We need the upper part of a 22.5 mm wide DIN rail relay's case, 100,000 a year. Heights are from the rail's centre line, depths forward from the case's back.
- Rail lip: edge at height 17.5, front face at depth 5.1, 1 or 1.5 thick.
- Sprung catch: 18.6 wide at the lip, 11.4 behind, back end at height 27, stroke 2.4. Spring 3.6 diameter, from height 18.7 to 36.3.
- Terminal bodies: seats at height 37.5 from depth 26, and at 27.5 from depth 54. Bar sleeves 3.4 x 4.7, 14 further forward, pitch 7.2. Flank keys 0.85 and 1.2 thick reach in 2.5 and 8.5. The outer heel stands out 9.9.
- Lower part: meets at -8.3; its skirt, 20.8 wide, reaches 4.5 and carries six 0.7 barbs.
- Two boards, 1.6 thick, enter from below. One cover hook, 8 wide, catches at depth 78.8.
- A label, 42.6 high, 37.6 deep and 0.05 thick, lies across the seam on one side, its middle at height 0 and depth 25.2.

Wires pull 60 N. Mains inside, up to 60 °C outside.

Mains parts inside call for a flame-retardant insulator, and the snaps for a tough one: PA6 V0, injection moulded.

The piece is a cup drawn from the seam, so boards and bars slide in along one line. Side walls are 2 mm at the closed end and thin with 0.5° of draft. Where the skirt enters, 0.8 mm stays outside it, with six windows for the barbs.

The rail slot is 1.6 wide for both lips, and the hook reaches to 16.2, which puts 1.3 behind the lip. Behind it a stepped tunnel guides catch and spring; its shoulder at 29.4 ends the 2.4 stroke. The rest of the foot is cored to avoid sink marks.

Openings 3.65 x 4.85 let the sleeves through, with barrier ribs between them inside. Flank pockets take the keys. A ledge behind the outer body ends in a claw, which hooks 1.1 over the heel and holds it against the wires' pull.

The part in build123d (millimetres):

```python
"""Upper housing, lying on its side: heights run along x, depths toward -y, and z goes across the width from the middle plane."""

from build123d import *

WIDTH, WALL, DRAFT, PLAY, SNAP_PLAY = 22.5, 1.2, 0.5, 0.1, 0.15
SIDE = WIDTH / 2
INSIDE = SIDE - WALL
TIERS = [(37.5, -26), (27.5, -54)]  # rear inner corner of the outer and the inner terminal body
(END, HEEL_Y), (NECK, SHOULDER) = TIERS
SEAM, MOUTH, FRONT = -8.3, -83.3, -90  # where the halves meet, their front edge, the cover's face
THICK, REAR_THICK = 2, 2.4  # side and rear walls at the ends, from where they thin with the draft
LATCH_X = (-3.7, 0.5)
LATCH_W = 4
LATCH_YS = (-45.5, -30, -16)  # two latches lie under the label
LAP, REAR_LAP, SKIRT_X = 0.85, 1.05, 4.5  # the lower half's skirt runs under seam and latch windows, for creepage
LIP, LIP_X, LIP_OUT = 2.5, 17.5, SIDE - LAP  # and a lip runs under the cover
LABEL, LABEL_Y, LABEL_R, FILM = (42.6, 37.6), -25.2, 3, 0.05
RAIL_FLOOR = -5.1
RAIL_SLOT = 1.6
HOOK_TIP = 16.2
SLOT_END = 20
REAR = -5.2
RAIL_SEAT = 12.5
UPPER_HEEL = 17.6
UNDER_HOOK = RAIL_FLOOR + RAIL_SLOT
WEDGE_W = 18.6
WEDGE_BACK = 23.5
CATCH_BARB = 19.9
CATCH_BACK = 27
CATCH_W = 11.4
CATCH_TRAVEL = 2.4
SPRING_D = 3.6
SPRING_Y = -3.1
FOOT_RIB, CATCH_RIB = 5.8, CATCH_W / 2 + 1.5
PITCH = 7.2
POLES = (PITCH, 0, -PITCH)
HEEL_H = 9.9
KEYS, KEY_CATCH, PRY = [((-15.6, -5.5), 2.5, 0.85), ((-27.9, -22.4), 8.5, 1.2)], 6.8, 0.8  # span, reach and thickness
SLEEVE = (3.4, 4.7)
BARRIER, BARRIERS = (7, 1.2), [(3.1, 13.5), (-3.1, 9)]  # the housing's ribs between the bars: depth and thickness, then each one's z and reach
LEDGE_Y, LEDGE_T, LEDGE_L, LEDGE_W, CLAW_W = -1, 1.5, 8.7, 20.7, 10  # the housing's ledge behind an outer body
BAR_Y = -14
HOOK_Y = -78.8
HOOK_W = 8
BOARD_Z = 5.75
BOARD_T = 1.6
BOARD_FRONT = -76.9
BOARD_GAP = 1.6
PANEL, PANEL_Y = (39, 18.2), BOARD_FRONT - BOARD_T
CUT = Mode.SUBTRACT


def at_x(x):
    return Plane.YZ.offset(x)


def at_y(y):
    """A plane that looks toward the front."""
    return Plane.XZ.offset(-y)


def at_z(z):
    return Plane.XY.offset(z)


def span(size, middle=0):
    return middle - size / 2, middle + size / 2


def prism(plane, points, depth, mode=Mode.ADD, taper=0, both=False):
    with BuildSketch(plane) as outline:
        Polygon(*points, align=None)
    return extrude(outline.sketch, depth, dir=plane.z_dir, taper=taper, both=both, mode=mode)


def pad(plane, u, v, depth, mode=Mode.ADD, taper=DRAFT, both=False):
    """A drafted rectangular pad or pocket over the spans u and v."""
    (u0, u1), (v0, v1) = sorted(u), sorted(v)
    return prism(plane, [(u0, v0), (u1, v0), (u1, v1), (u0, v1)], depth, mode, taper, both)


def housing_room():
    """The inside of a housing half, with barriers, board guides and windows for sleeves and the cover's hook"""
    with BuildPart() as room:
        pad(at_x(END - WALL), (REAR - REAR_THICK, FRONT), span(WIDTH - 2 * THICK), SEAM - END, taper=-DRAFT)
        pad(at_x(END), (SHOULDER + WALL, FRONT - 2), span(WIDTH), NECK - WALL - END, CUT)
        (y0, y1), reach, thickness = KEYS[1]
        for x, y in TIERS:
            for s in (1, -1):  # floors under the long keys
                pad(at_x(x), (y + y0 - 1.6, y + y1 + 1.4), (s * (SIDE - thickness - 1), s * SIDE), -reach - 1.4, CUT)
            for z, length in BARRIERS:
                pad(at_x(x), span(BARRIER[0], y + BAR_Y), span(BARRIER[1], z), -length, CUT)
            for z in POLES:
                pad(at_x(x), span(SLEEVE[0] + 0.25, y + BAR_Y), span(SLEEVE[1] + 0.15, z), SEAM - x, taper=0)
        for x, y in ((END, -18), (NECK, -72.7)):
            for z in span(BOARD_T + 1.2, BOARD_Z + BOARD_T / 2):
                pad(at_x(x), span(4, y), span(1, z), -BOARD_GAP - WALL, CUT)
        for y in span(BOARD_T + 1.6, PANEL_Y + BOARD_T / 2):
            pad(at_x(NECK), span(1.4, y), (-SIDE, 1 - PANEL[1] / 2), 1 - SEAM - NECK, CUT)
        pad(at_x(NECK - 2), (HOOK_Y, HOOK_Y + 2.4), span(HOOK_W + 0.3), 2)
    return room.part


def catch_tunnel():
    with BuildPart() as tunnel:
        for width, end in ((CATCH_W + 0.6, CATCH_BACK + CATCH_TRAVEL), (SPRING_D + 0.6, END - WALL)):
            pad(at_x(RAIL_SEAT), span(SPRING_D + 0.65, SPRING_Y), span(width), end - RAIL_SEAT)
        pad(at_x(SLOT_END - 0.5), span(RAIL_SLOT - 0.02, RAIL_FLOOR + RAIL_SLOT / 2), span(WEDGE_W + 0.6),
            WEDGE_BACK + CATCH_TRAVEL + 1 - SLOT_END)
    return tunnel.part


def housing_half(seam, heel, skirt=0):
    """A cup from the seam to the end at +x, with its rail hook and the seats of two terminal bodies."""
    with BuildPart() as half:
        with BuildSketch() as side:
            Polygon((seam - 1, REAR), (seam - 1, MOUTH), (NECK, MOUTH), (NECK, SHOULDER), (END, SHOULDER), (END, 0), (heel, 0),
                    (HOOK_TIP, UNDER_HOOK + 0.8), (HOOK_TIP, UNDER_HOOK + 0.2), (HOOK_TIP + 0.5, UNDER_HOOK),
                    (SLOT_END, UNDER_HOOK), (SLOT_END, REAR), align=None)
            fillet(side.vertices().sort_by_distance((END, 0))[0], 1)
        extrude(amount=SIDE)
        draft(half.faces().filter_by(Plane.XY, reverse=True), Plane.XY, DRAFT)
        fillet(half.edges().group_by(Axis.Z)[-1].filter_by(lambda e: e.center().Y > -1 or e.center().X > END - 1), 0.4)
        pad(at_x(END), span(1, REAR - 0.2), (-1, INSIDE - 0.3), -0.25, CUT, 20)  # groove along the foot
        pad(Plane.XY, (RAIL_SEAT, SLOT_END + 1), (REAR - 1, RAIL_FLOOR), SIDE, taper=0)  # flat seat for the rail's lip
        pad(Plane.XY, (seam - 1 if skirt else SKIRT_X + 0.2, LIP_X), (MOUTH + 1, MOUTH - LIP), LIP_OUT)
        ledge, claw = HEEL_Y + LEDGE_Y, END + HEEL_H + SNAP_PLAY  # shuts the outer terminal body, whose clamp pockets are open behind, and hooks over its heel
        pad(Plane.XY, (END - 1, END + LEDGE_L), (ledge, ledge + LEDGE_T), LEDGE_W / 2)
        hook = [(-3, LEDGE_T), (-3, 0), (0, 0), (0, -1.1), (0.4, -1.1), (2, 0), (2, LEDGE_T)]
        prism(Plane.XY, [(claw + x, ledge + y) for x, y in hook], CLAW_W / 2, taper=DRAFT)
        mirror(about=Plane.XY)
        split(bisect_by=at_x(seam))
        if skirt:
            pad(at_x(seam), (REAR - REAR_LAP, MOUTH - LIP + PLAY), span(2 * LIP_OUT), -skirt)
        add(housing_room(), mode=CUT)
        for s in (1, -1):
            for x, y in TIERS:
                for ((y0, y1), reach, thickness), gap in zip(KEYS, (PLAY, PRY)):
                    pad(at_z(s * SIDE), (x - reach - gap, x + 1), (y + y0 - SNAP_PLAY, y + y1 + PLAY / 2),
                        -s * (thickness + PLAY / 2), CUT)
                (y0, y1), reach, _ = KEYS[1]  # the long key's barb drops into a window
                pad(at_z(s * SIDE), (x - reach - PLAY, x - KEY_CATCH + SNAP_PLAY), (y + y0 + 1.3, y + y1), -s * 2.2, CUT)
        rib = FOOT_RIB if skirt else CATCH_RIB
        for z in ((rib, INSIDE), (-rib, -INSIDE)):  # the foot is cored from behind
            pad(at_y(0), (heel + WALL, END - 1.5), z, -UNDER_HOOK - 1.6, CUT)
            pad(at_y(0), (SLOT_END + 1.6 if skirt else CATCH_BACK + 1, END - 1.5), z, -REAR, CUT)
        with BuildSketch(at_z(SIDE)), Locations((0, LABEL_Y)):
            RectangleRounded(LABEL[0] + 0.3, LABEL[1] + 0.3, LABEL_R)
        extrude(amount=-FILM, mode=CUT)  # keeps the label within the width
    return half.part


def skirt_room():
    with BuildPart() as room:
        pad(at_x(SEAM), (REAR - REAR_LAP + PLAY / 2, FRONT), span(2 * LIP_OUT + PLAY), SKIRT_X + 0.2 - SEAM)
    return room.part


with BuildPart() as housing:
    add(housing_half(SEAM, UPPER_HEEL))
    add([catch_tunnel(), skirt_room()], mode=CUT)
    for s in (1, -1):
        pad(at_y(0), (CATCH_BARB, CATCH_BARB + CATCH_TRAVEL + 3), (s * 1.6, s * (CATCH_W / 2 + 0.2)), 1.5, CUT)
        pad(at_y(0), (CATCH_BACK + CATCH_TRAVEL + WALL, END - 1.5), (s * 3.3, s * (CATCH_RIB + 1)), -REAR, CUT)
        for y in LATCH_YS:
            pad(at_z(s * SIDE), LATCH_X, span(LATCH_W, y), -s * 2, CUT)

result = housing.part
```
